- Spine of a walking exoskeleton's back unit; the trunk's main parts bolt to it.
- Datum: x from the middle, z up from the hip axis. The rear and front mounting planes lie 26 mm apart.
- Rear: battery case, M4 at x 0, z 40 and 230; hip beam, M6 at x ±47 and ±65, z 85; handle blocks, M6 at the same x, z 123, each with two 5 mm dowels at x ±56, z 114 and 132.
- Front: pelvic shell and corset, M4 at x ±30, z −40, 40 and 200, lying flat on the plane; a height-adjustable back rest, clamped by M6 studs at x ±30, z 336.
- Leg cables run down the rear at x ±24, z 150 to 70.
- Load: 250 N up on each of two handles, 80 mm behind the frame's mid-depth: 40 N·m of bending. The hip drives' reaction comes in through the hip beam: 45 N·m a side rated, 115 N·m at the peak, so up to 230 N·m of bending as the wearer rises.
- Indoor use; as light as possible. 100 a year.

The bolts sit in two planes 26 mm apart, and both loads bend the frame front to back, so I make a thin plate with a rib. The plate is 6 mm thick and the rib 20 mm deep behind it. Between its ends the full 40 N·m gives under 40 MPa, even beside the lightening windows. The 6 mm plate alone would have about 170 MPa there.

The hips ask for more. If all of their 230 N·m reached the weakest section, at the case screw at z 230, it would have about 210 MPa; 6061-T6 yields at 240 MPa or more. The true stress is lower, as shell, corset and back rest share the moment out above and below the beam, and in rising the handles' pull works against it. The plate alone would have about 960 MPa, so the rib has to stay.

The rib is 14 mm wide from z 62 to 188 and narrows to 8 towards its ends, where the moment falls. Beam and handle blocks need full depth for their threads and sunk heads, so two solid pads stand at x 39 to 73, each with a pocket between its screw rows. The cables pass between pads and rib.

The handle screws enter from the front in 14 mm deep counterbores, because the shell lies flat over them. Eight windows take out plate that carries little.

It is milled from 6061-T6 plate from two sides. At 100 a year that needs no tooling, and both planes come out true to each other.

The part in CadQuery (millimetres):

```python
"""Back frame."""

import cadquery as cq

FRAME_Y, FRAME_HALF, FRAME_Z = (-158, -132), 45, (-60, 350)
SLIDE_Z = 85
BEAM_SCREWS_X = (47, 65)
DOWEL_D = 5
DOWELS_Z = (9, -9)
HANDLE_Z = 123
CASE_SCREWS, SHELL_SCREWS = [(0, 40), (0, 230)], [(x, z) for z in (-40, 40, 200) for x in (-30, 30)]
BACK_CAMS = [(-30, 336), (30, 336)]
CLEAR = {2.5: 2.9, 3: 3.4, 4: 4.5, 5: 5.5, 6: 6.6, 8: 9}  # ISO 273 medium
PITCH = {2.5: 0.45, 3: 0.5, 4: 0.7, 5: 0.8, 6: 1, 8: 1.25, 10: 1.5}


def oblong(x0, x1, z0, z1, r, start, end):
    """A block from start to end in y, with its corners rounded."""
    return (
        cq.Workplane("XZ", origin=((x0 + x1) / 2, start, (z0 + z1) / 2))
        .rect(abs(x1 - x0), abs(z1 - z0))
        .extrude(start - end)
        .edges("|Y")
        .fillet(r)
    )


def bore(d, start, end, at):
    return cq.Workplane("XZ", origin=(0, start, 0)).pushPoints(at).circle(d / 2).extrude(start - end)


def tapped(m, start, end, at):
    """A blind thread, drilled three pitches deeper."""
    return bore(m, start, end, at).union(bore(m - PITCH[m], start, end + 3 * PITCH[m], at))


def mirrored(spots):
    return [(side * x, z) for side in (1, -1) for x, z in spots]


BEAM_SCREWS, BLOCK_SCREWS = (mirrored([(x, z) for x in BEAM_SCREWS_X]) for z in (SLIDE_Z, HANDLE_Z))
BLOCK_DOWELS = mirrored([(sum(BEAM_SCREWS_X) / 2, HANDLE_Z + z) for z in DOWELS_Z])

web = FRAME_Y[1] - 6
frame = (
    oblong(-FRAME_HALF, FRAME_HALF, *FRAME_Z, 10, web, FRAME_Y[1])
    .union(oblong(-73, 73, 62, 138, 5, web, FRAME_Y[1]))
    .edges("|Y")
    .edges(cq.selectors.BoxSelector((-FRAME_HALF - 1, web - 1, 61), (FRAME_HALF + 1, FRAME_Y[1] + 1, 139)))
    .fillet(9)
)

# the rib tapers with its moment
half = [(4, -50), (4, 0), (7, 62), (7, 188), (4, 264), (4, 316)]
rib = (
    cq.Workplane("XZ", origin=(0, FRAME_Y[0], 0))
    .polyline(half + [(-x, z) for x, z in reversed(half)])
    .close()
    .extrude(FRAME_Y[0] - web)
    .edges("|Y")
    .edges("<Z or >Z")
    .fillet(3)
)
frame = frame.union(rib)

for side in (1, -1):
    frame = frame.union(oblong(side * 39, side * 73, 62, 138, 5, FRAME_Y[0], web))
    frame = frame.cut(oblong(side * 43, side * 69, 93, 107, 5.5, FRAME_Y[0], web))
    for z in ((-28, 28), (148, 188), (212, 264), (274, 320)):
        frame = frame.cut(oblong(side * 12, side * 37, *z, 8, web, FRAME_Y[1]))

result = (
    frame.cut(tapped(6, FRAME_Y[0], FRAME_Y[0] + 13, BEAM_SCREWS))
    .cut(bore(CLEAR[6], *FRAME_Y, BLOCK_SCREWS + BACK_CAMS))
    .cut(bore(11, FRAME_Y[1] - 14, FRAME_Y[1], BLOCK_SCREWS))
    .cut(tapped(4, FRAME_Y[0], FRAME_Y[0] + 10, CASE_SCREWS))
    .cut(bore(4, *FRAME_Y, SHELL_SCREWS))
    .cut(bore(DOWEL_D, FRAME_Y[0], FRAME_Y[0] + 8, BLOCK_DOWELS))
)
```
